Lifted off by hand for every pipe, this loose half presses the pipe into the lower half of a clamp; a welder of at most 130 kg has four, which makes 1,600 a year. From the pipe's centre line and the split plane, the lower half offers a flat split face, ears whose inner faces run from 182 mm out at the split to 194 mm out at 91 mm up, 17.5 mm slots in them with floors 64 mm up, and stops 241 mm out and 96 mm up, while M16 bolts swing in 230 mm out, with 42 mm washers seated 143 mm up. It grips 315 mm pipe, which shrinks to 313.4 mm at -10 °C, or an insert with an 11.8 × 2.5 mm tongue, screwed to an M10 bush at the top; each bolt pulls up to 19 kN, and a stall can put 28 kN along the pipe into one clamp.

Grip must survive pipe that shrinks, so the bore's axis lies 4 mm below the split face. On 315 mm pipe the halves stand 4 mm apart, and at -10 °C there are still 2.4 mm to close.

The half is a gravity die casting in A356-T6, light enough to lift by hand. Pockets leave a 16 mm web between rims and ribs.

Slots of 17.5 mm, open outward, let the bolts swing in.  In an empty clamp the ears land on the stops outside the bolts, which keeps the ring from curling.

A lug under each ear, 16.7 mm wide and 26 mm long, enters the lower half's slot. With half of 28 kN on two lugs, shear is 7,000/(16.7·26) = 16 N/mm².

The ring is the weak spot. In that stall I estimate 200 N/mm² against a yield of about 185, so the pump pressure must be set no higher than the job asks.

The model, in build123d:

```python
"""Upper clamp. Its origin is in the middle of the split faces."""

from functools import cache
from math import cos, radians, sin, sqrt, tan
from build123d import *

ROD_U = 230
SIDES = (-1, 1)  # front, rear
EDGE = 0.5
DRILL_POINT = 0.3  # of the drill's diameter
PITCH = {6: 1, 8: 1.25, 10: 1.5, 12: 1.75, 14: 2, 16: 2}  # ISO 261
BORE_D = 315  # ISO 4427 pipe
SERRATION_W, SERRATION_DEPTH, SERRATION_AT = 3, 1, (8.5, 12.5, 16.5)  # grooves on each side of the bore: only the ribs between them meet the pipe
SERRATIONS = sorted(side * z for side in SIDES for z in SERRATION_AT)
MOUTH_W = 1.015
MOUTH_ANGLE = 10
EAR_W, RING_W = 46, 40
WEB_T = 16
SEAM_H, SEAM_W, SEAM_ARC = 0.5, 3, 55  # what fettling leaves of the die's parting line, on the rim to each side of the crest
DRAFT, POCKET_DRAFT, CAST_EDGE, SLOPE_ANGLE = 1.5, 3, 1.5, 45
STOCK = 2
CROWN_R, CROWN_AT = 205, (15, 7)
CREST_V, CREST_HALF, CREST_T, CREST_R, CREST_BLEND = 216, 39, 8, 3, 4  # the raised flat on each half, where it is gated
GATE_V = CREST_V + STOCK
RIM_IN = 6.5
UPPER_RIM = 8.5
RIB = 5
MIDDLE_RIB = 14
POCKET_R = 4
FLOOR_R = 2
UPPER_RIBS = (21.5, 43)
SEAT_U, THROAT_U = 182, 194  # the lower ear's inner face, at the split and at its top
UPPER_EAR_FROM, UPPER_EAR_U, UPPER_EAR_V, SHOULDER_R, TAIL_PLAY = 197, 256, (96, 143), 30, 2.5
WASHER_SEAT_U, WASHER_SEAT_DEPTH = 208, 0.7  # milled through the draft's ridge
TAIL_ANGLE, TAIL_SOLID = 58, 18  # where the last pocket turns into the tail, and how far over the split it ends
NIP = 4  # closing reserve: the upper seat's axis lies this far under its split face, so that the halves stand apart on any pipe
HEEL_U = 241
HEEL_L = 14
HEEL_V = UPPER_EAR_V[0]
LUG_U = (185, 211)
LUG_V = 66
LUG_W = 16.7
LUG_LEAD = 2
SLOT_W = 17.5
GROOVE_W = 12
GROOVE_DEPTH = 2.7
NEST_BUSH_D = 10
NEST_TAP = (178, 184)
THRUST_D = 42


def half_section(*points):
    """Radius and height of a turned shape, to revolve about z."""
    with BuildSketch(Plane.XZ) as section:
        Polygon(*points, align=None)
    return section.sketch


def turned(*points):
    with BuildPart() as piece:
        revolve(half_section(*points), Axis.Z)
    return piece.part


def tapped(d, depth, drilled):
    """A blind tapped hole from z = 0 up, with its drill's point."""
    core = round(d - PITCH[d], 1)
    return turned((0, 0), (d / 2, 0), (d / 2, depth), (core / 2, depth), (core / 2, drilled), (0, drilled + DRILL_POINT * core))


def corners(sketch, *places):
    """The corners of a sketch that lie nearest to these places."""
    return [sketch.vertices().sort_by_distance((*place, 0))[0] for place in places]


def crown_v(u):
    """How far the rim of a clamp half stands from the split plane."""
    return CROWN_AT[1] + sqrt(CROWN_R**2 - (u - CROWN_AT[0]) ** 2)


def upper_outline():
    under, top = UPPER_EAR_V[0] - WASHER_SEAT_DEPTH, UPPER_EAR_V[1] + WASHER_SEAT_DEPTH
    shoulder = (CROWN_AT[0] + sqrt(CROWN_R**2 - (top - CROWN_AT[1]) ** 2), top)
    armpit, step = (THROAT_U - TAIL_PLAY, under), (CREST_HALF, crown_v(CREST_HALF))
    tip = (UPPER_EAR_U, under), (UPPER_EAR_U, top)
    with BuildSketch() as outline:
        with BuildLine():
            Polyline(step, (CREST_HALF, GATE_V), (0, GATE_V), (0, -STOCK), (SEAT_U - TAIL_PLAY, -STOCK), armpit, *tip, shoulder)
            RadiusArc(shoulder, step, -CROWN_R)
        make_face()
        fillet(corners(outline, shoulder), SHOULDER_R)
        fillet(corners(outline, armpit, *tip), 4)
        fillet(corners(outline, (CREST_HALF, GATE_V)), CREST_R)
        fillet(corners(outline, step), CREST_BLEND)
        mirror(about=Plane.YZ)
    return outline.sketch


def crown(angle, inset=0):
    """A place on the rim of a lower half, so many degrees round from the crest."""
    r, a = CROWN_R - inset, radians(angle)
    return CROWN_AT[0] + r * sin(a), -CROWN_AT[1] - r * cos(a)


def pockets(rim, angle, beyond, ribs, tangent):
    """The hollows between rims and ribs, in both faces, crest down. They follow the rim for that angle, then run straight through the places beyond."""
    start, end = crown(0, rim), crown(angle, rim)
    with BuildPart() as hollows:
        with BuildSketch(Plane.XY.offset(-RING_W / 2)) as panels:
            with BuildLine():
                Polyline(end, *beyond, (MIDDLE_RIB / 2, beyond[-1][1]), (MIDDLE_RIB / 2, start[1]), start)
                RadiusArc(start, end, rim - CROWN_R)
            make_face()
            Circle(BORE_D / 2 + RIM_IN, mode=Mode.SUBTRACT)
            for rib in ribs:
                Rectangle(RIB, 3 * CREST_V, rotation=rib, mode=Mode.SUBTRACT)
            smooth = corners(panels, start, end) if tangent else corners(panels, start)
            fillet(panels.vertices() - smooth, POCKET_R)
            mirror(about=Plane.YZ)
        extrude(amount=(RING_W - WEB_T) / 2, taper=POCKET_DRAFT)
        fillet(hollows.edges().group_by(Axis.Z)[-1], FLOOR_R)
        mirror(about=Plane.XY)
    return hollows.part


def cast_slab(outline, height):
    with BuildPart() as slab:
        extrude(outline, amount=height)
        draft(slab.faces().filter_by(Plane.XY, reverse=True), Plane.XY, DRAFT)
        fillet(slab.edges().group_by(Axis.Z)[-1], CAST_EDGE)
    return slab.part


def cored(d):
    """A bore as it is cast: with stock, and narrowest at the parting."""
    r, flare = d / 2 - STOCK - EDGE, EAR_W * tan(radians(POCKET_DRAFT))
    return turned((0, -EAR_W), (r + flare, -EAR_W), (r, 0), (r + flare, EAR_W), (0, EAR_W))


def seam(way):
    with BuildPart() as ridge:
        with BuildSketch(Plane.YZ.offset(CROWN_AT[0])), Locations((way * (CROWN_AT[1] + CROWN_R), 0)):
            Polygon((way * SEAM_H, 0), (-way * SEAM_H, way * SEAM_W), (-way * SEAM_H, -way * SEAM_W), align=None)
        revolve(axis=Axis((CROWN_AT[0], way * CROWN_AT[1], 0), (0, 0, -way)), revolution_arc=SEAM_ARC)
        mirror(about=Plane.YZ)
    return ridge.part


def cast_half(outline, ear, hollows, way, axis=0):
    """Parted at z = 0. Ears and crest rise from the ring on slopes; ear is the outline of the slope's foot, axis the v of the bore."""
    rise, under = (EAR_W - RING_W) / 2, 2 * CAST_EDGE
    with BuildPart() as raised:
        with BuildSketch(Plane.XY.offset(RING_W / 2)) as feet:
            Polygon(*ear, align=None)
            mirror(about=Plane.YZ)
            with Locations((0, way * CREST_V)):
                Rectangle(2 * (CREST_HALF + rise + EDGE), 2 * (CREST_T + EDGE))
        extrude(amount=rise + EDGE, taper=SLOPE_ANGLE)
        extrude(feet.sketch, amount=-under)
        add(cast_slab(outline, EAR_W / 2), mode=Mode.INTERSECT)
    with BuildPart() as half:
        add(cast_slab(outline, RING_W / 2))
        add(raised.part)
        mirror(about=Plane.XY)
        add(seam(way))
        with Locations((0, axis)):
            add(cored(BORE_D), rotation=(0, 0, -90 * way), mode=Mode.SUBTRACT)
        add(hollows, mode=Mode.SUBTRACT)
    return half.part


def mouth(bore):
    """The flats that flare a half bore on the +y side toward the split."""
    with BuildPart() as flare:
        with BuildSketch():
            Trapezoid(MOUTH_W * bore, bore / 2 * sin(radians(MOUTH_ANGLE)), 90 - MOUTH_ANGLE, align=(Align.CENTER, Align.MIN))
        extrude(amount=EAR_W, both=True)
    return flare.part


def pipe_seat(way):
    """The serrated bore, with the groove for the largest insert and the M10 thread for the insert screw's bush."""
    with BuildPart() as seat:
        with Locations(Rot(Z=-90 * way)):
            Cylinder(BORE_D / 2, EAR_W)
            Cylinder(BORE_D / 2 + GROOVE_DEPTH, GROOVE_W)
            with Locations(*[(0, 0, z) for z in SERRATIONS]):
                Cylinder(BORE_D / 2 + SERRATION_DEPTH, SERRATION_W)
        add(mouth(BORE_D), rotation=(0, 0, 90 - 90 * way))
        with Locations(Rot(X=-90 * way)):
            add(tapped(NEST_BUSH_D, *NEST_TAP))
    return seat.part


def lugs():
    with BuildPart() as pair:
        with BuildSketch(), Locations((LUG_U[0], LUG_V)):
            RectangleRounded(LUG_U[1] - LUG_U[0], HEEL_V + POCKET_R + STOCK - LUG_V, POCKET_R, align=(Align.MIN, Align.MIN))
        extrude(amount=LUG_W / 2, taper=DRAFT)
        chamfer(pair.edges().group_by(Axis.Z)[-1], LUG_LEAD)
        mirror(about=Plane.XY)
        mirror(about=Plane.YZ)
    return pair.part


@cache
def upper_casting():
    far, tail = 2 * UPPER_EAR_U, SEAT_U - TAIL_PLAY - RIB
    hollows = Rot(Z=180) * pockets(UPPER_RIM, TAIL_ANGLE, [(tail, -TAIL_SOLID)], UPPER_RIBS, tangent=False)
    with BuildPart() as casting:
        add(cast_half(upper_outline(), [(UPPER_EAR_FROM, 0), (far, 0), (far, far), (UPPER_EAR_FROM, far)], hollows, 1, -NIP))
        add(lugs())
        fillet(casting.edges(Select.NEW), CAST_EDGE)
        with BuildSketch():
            with Locations(*[(side * ROD_U, UPPER_EAR_V[1]) for side in SIDES]):
                Rectangle(THRUST_D + STOCK, 2 * STOCK)
            with Locations(*[(side * HEEL_U, HEEL_V) for side in SIDES]):
                Rectangle(HEEL_L + 2 * STOCK, 2 * STOCK)
        extrude(amount=THRUST_D / 2, both=True, taper=DRAFT)  # stock on the seats of washers and heels
    return casting.part


with BuildPart() as clamp:
    add(upper_casting())
    split(bisect_by=Plane.XZ, keep=Keep.BOTTOM)
    split(bisect_by=Plane.XZ.offset(-CREST_V), keep=Keep.TOP)
    with Locations((0, -NIP)):
        add(pipe_seat(1), mode=Mode.SUBTRACT)
    with GridLocations(2 * UPPER_EAR_U, 0, 2, 1):
        Box(2 * (UPPER_EAR_U - ROD_U), 2 * HEEL_V, 2 * EAR_W, mode=Mode.SUBTRACT)  # the heels' seats are faced with the split
    with BuildSketch(Plane.XZ.offset(-UPPER_EAR_V[1])), GridLocations(2 * UPPER_EAR_U, 0, 2, 1):
        Rectangle(2 * (UPPER_EAR_U - WASHER_SEAT_U), 2 * EAR_W)
    with BuildSketch(Plane.XZ):
        for side in SIDES:
            SlotCenterPoint((side * UPPER_EAR_U, 0), (side * ROD_U, 0), SLOT_W)
    extrude(amount=-CREST_V, mode=Mode.SUBTRACT)

result = clamp.part
```
